- Lid over a drone's packed parachute. It must fly shut, then open fully and stay clear of the canopy, which leaves upward and aft.
- Datum: wing leading edge on the centre line, x aft, z up. The opening runs from x 515 to 798, with its rim at z 0.
- The outside continues the fuselage: 124 mm wide with its back at z 21 in front, 102 mm and z 17 behind.
- Hinge: 3 mm pin at x 805, z 17.8, in a slot for a knuckle 26 mm wide.
- Latch: an arm 2 mm thick swings in at x 519, its underside at z -8.
- Ledges inside the rim leave 93.7 mm between them at x 525.
- The parachute's riser comes out at the front edge, y -29.
- Pack and suction lift the front with up to 20 N.
- -10 to 55 °C. The sun can heat the lid while the fuselage under it is still cool.
- 20 a year.

Since the canopy leaves aft, the lid can't just tilt. With its axis above the skin it folds right over, 181.7° from shut, and lies on its back on the tail.

I print it in nylon powder as a 1.2 mm shell, with knuckle, latch eye and tabs in one piece. The knuckle's bore is 3.4 mm on the 3 mm pin, so grit won't hold it.

The front gap is 2 mm. From hinge to front edge is 288 mm, which grows 1.1 mm from 20 to 55 °C, and the low front wall swings 0.55 mm forward as it lifts. A tighter 1.2 mm gap could jam in the sun. The latch eye sits further back, at x 518.5, because its foot, 14 mm under the rim, swings 1.76 mm forward, to x 516.7. In the sun that leaves 0.64 mm to the fuselage's edge, and the knuckle can shift 0.2 mm on its pin. With the eye at x 518 only 0.14 mm would be left, and it could catch. The arm reaches x 523 and still holds it.

The eye hangs below the rim. Its lower bar is 2 mm thick, 5.4 mm deep and spans 34 mm; 20 N at its middle gives at most 18 MPa. The arm has 0.6 mm of play over it. Two tabs, tapered by 2.5 mm, centre the lid between the ledges, and a notch 12 mm wide lets the riser out. The tabs have 0.5 mm of play a side. They measure 92.7 mm overall and grow 0.36 mm in the sun, which leaves 0.64 mm of the 1 mm in all. With 0.15 mm a side the growth would take up all the play, and they could wedge between cool ledges and hold the lid shut.

The part in build123d (millimetres):

```python
"""Parachute cover."""

import math
from bisect import bisect
from build123d import *

GLUE = 0.1  # epoxy bond line
SLIDE = 0.3  # a side, in printed spigots and pockets that slide
WALL = 1.2
HULL = [(-560, 8, -68, -58), (-556, 16, -75, -55), (-545, 26, -85, -52), (-530, 35, -96, -49), (-510, 43, -108, -45), (-490, 49, -118, -41),
        (-472, 52, -123, -38), (-405, 60, -125, -26), (-300, 66, -124, -14), (-200, 69, -122, -4), (-80, 70, -119, 7), (50, 70, -117, 13),
        (170, 70, -113, 16), (270, 69, -109, 18), (432, 65, -103, 21), (515, 62, -98, 21), (650, 57, -87, 19), (798, 51, -73, 17),
        (950, 44, -57, 12), (1050, 36, -46, 7), (1115, 26, -38, -6)]
FULLNESS = 3  # exponent of the rounded-square section
END_X = HULL[-1][0]
TAIL_JOINT = 798
RIM_TUBE_AT = (370, 54, -6.5)
RIM_TOE = 1.9
BAY_X0 = 515
RIM_Z = 0
COVER_HINGE_X, COVER_HINGE_Z, KNUCKLE_R, KNUCKLE_W, NECK_T = 805, 17.8, 4, 26, 7
COVER_GAP = 1.2
COVER_PIN_D = 3
RISER_Y = -29
TAB_L = 7
TAB_PLAY = 0.5  # a side; in the sun the cover grows between cool ledges
COVER_FRONT_GAP = 2  # the front wall swings forward as it lifts, and in the sun the cover outgrows its bay
EYE_GAP = 3.5  # the latch eye hangs lower than the front wall, so it swings further forward
RIM_LIP = 2
LATCH_Z = -7
LATCH_PLAY = 0.6


def hull_row(x, inset=0.0):
    """Half width, belly and back at x, on smooth curves through HULL, less a wall."""
    rates = [[(v - u) / (b[0] - a[0]) for u, v in zip(a, b)] for a, b in zip(HULL, HULL[1:])]
    slopes = [rates[0], *([2 * p * q / (p + q) if p * q > 0 else 0 for p, q in zip(a, b)] for a, b in zip(rates, rates[1:])), rates[-1]]
    k = min(max(bisect([row[0] for row in HULL], x) - 1, 0), len(HULL) - 2)
    h = HULL[k + 1][0] - HULL[k][0]
    t, row = (x - HULL[k][0]) / h, []
    for a, b, p, q, way in zip(HULL[k][1:], HULL[k + 1][1:], slopes[k][1:], slopes[k + 1][1:], (-1, 1, -1)):
        size = (1 + 2 * t) * (1 - t) ** 2 * a + t * (1 - t) ** 2 * h * p + t * t * (3 - 2 * t) * b + t * t * (t - 1) * h * q
        row.append(size + way * inset * math.hypot(1, p + (q - p) * t))
    return row


def hull_face(x, inset=0.0, at=None):
    """The fuselage's section at x, lying there or at another x."""
    half, z0, z1 = hull_row(x, inset)
    ways = [(math.sin(k * math.pi / 12), -math.cos(k * math.pi / 12)) for k in range(24)]
    unit = [(u / (r := (abs(u) ** FULLNESS + abs(v) ** FULLNESS) ** (1 / FULLNESS)), v / r) for u, v in ways]
    points = [(x if at is None else at, u * half, (z0 + z1) / 2 + v * (z1 - z0) / 2) for u, v in unit]
    return Face(Wire([Edge.make_spline(points, periodic=True, parameters=list(range(25)))]))


def hull_faces(x0, x1, inset=0.0, step=40):
    count = max(math.ceil((x1 - x0) / step), 2)
    return [hull_face(x0 + (x1 - x0) * k / count, inset) for k in range(count + 1)]


def rim_y(x):
    """Where the right rim tube lies at x."""
    return RIM_TUBE_AT[1] - (x - RIM_TUBE_AT[0]) * math.tan(math.radians(RIM_TOE))


def slab(x0, x1, y0=-200, y1=200, z0=-200, z1=200, place=Location()):
    return Solid.make_box(x1 - x0, y1 - y0, z1 - z0, Plane((x0, y0, z0))).moved(place)


def both_sides(*solids):
    return [*solids, *(solid.mirror(Plane.XZ) for solid in solids)]


def cover_spine():
    return slab(TAIL_JOINT - 70, TAIL_JOINT, -KNUCKLE_W / 2, KNUCKLE_W / 2, COVER_HINGE_Z - KNUCKLE_R)


x0, x1, eye_x = BAY_X0 + COVER_FRONT_GAP, TAIL_JOINT - COVER_GAP, BAY_X0 + EYE_GAP
tab_y, top = rim_y(eye_x + TAB_L) - RIM_LIP - TAB_PLAY, hull_row(x1)[2] - WALL / 2
with BuildPart() as room:
    loft(hull_faces(eye_x + 2, x1 + 1, WALL))
    add([cover_spine(), *both_sides(slab(x0, eye_x + TAB_L, tab_y - 4))], mode=Mode.SUBTRACT)
with BuildPart() as cover:
    loft(hull_faces(x0, x1))
    add(room.part, mode=Mode.SUBTRACT)
    add(slab(BAY_X0, END_X, z1=RIM_Z), mode=Mode.SUBTRACT)
    # the eye that the latch arm enters
    with BuildSketch(Plane.YZ.offset(eye_x)):
        with Locations((0, LATCH_Z + 1)):
            RectangleRounded(44, 16, 3)
        with Locations((0, LATCH_Z - 1 - LATCH_PLAY)):
            Rectangle(34, 4.5, align=(Align.CENTER, Align.MIN), mode=Mode.SUBTRACT)
    extrude(amount=2)
    # the riser comes up through a notch when the cover is shut
    with BuildSketch():
        with Locations((BAY_X0, RISER_Y)):
            RectangleRounded(28, 12, 4)
    extrude(amount=40, mode=Mode.SUBTRACT)
    # two tapered tabs centre the shut cover between the ledges
    with BuildSketch(Plane.YZ.offset(eye_x)):
        Polygon((tab_y - 4, RIM_Z), (tab_y - 4, RIM_Z - 7), (tab_y - 2.5, RIM_Z - 7), (tab_y, RIM_Z - 2), (tab_y, RIM_Z), align=None)
        mirror(about=Plane.YZ)
    extrude(amount=TAB_L)
    # the hinge's axis lies just over the skin, so the cover folds right back and leaves the canopy a clear way aft
    with BuildSketch(Plane.XZ):
        Polygon((x1 - 7, top), (x1 - 7, top - NECK_T), (x1, top - NECK_T), (COVER_HINGE_X + 1, COVER_HINGE_Z - KNUCKLE_R + 0.2), (COVER_HINGE_X, top), align=None)
        with Locations((COVER_HINGE_X, COVER_HINGE_Z)):
            Circle(KNUCKLE_R)
            Circle(COVER_PIN_D / 2 + SLIDE - GLUE, mode=Mode.SUBTRACT)
    extrude(amount=KNUCKLE_W / 2, both=True)

result = cover.part
```
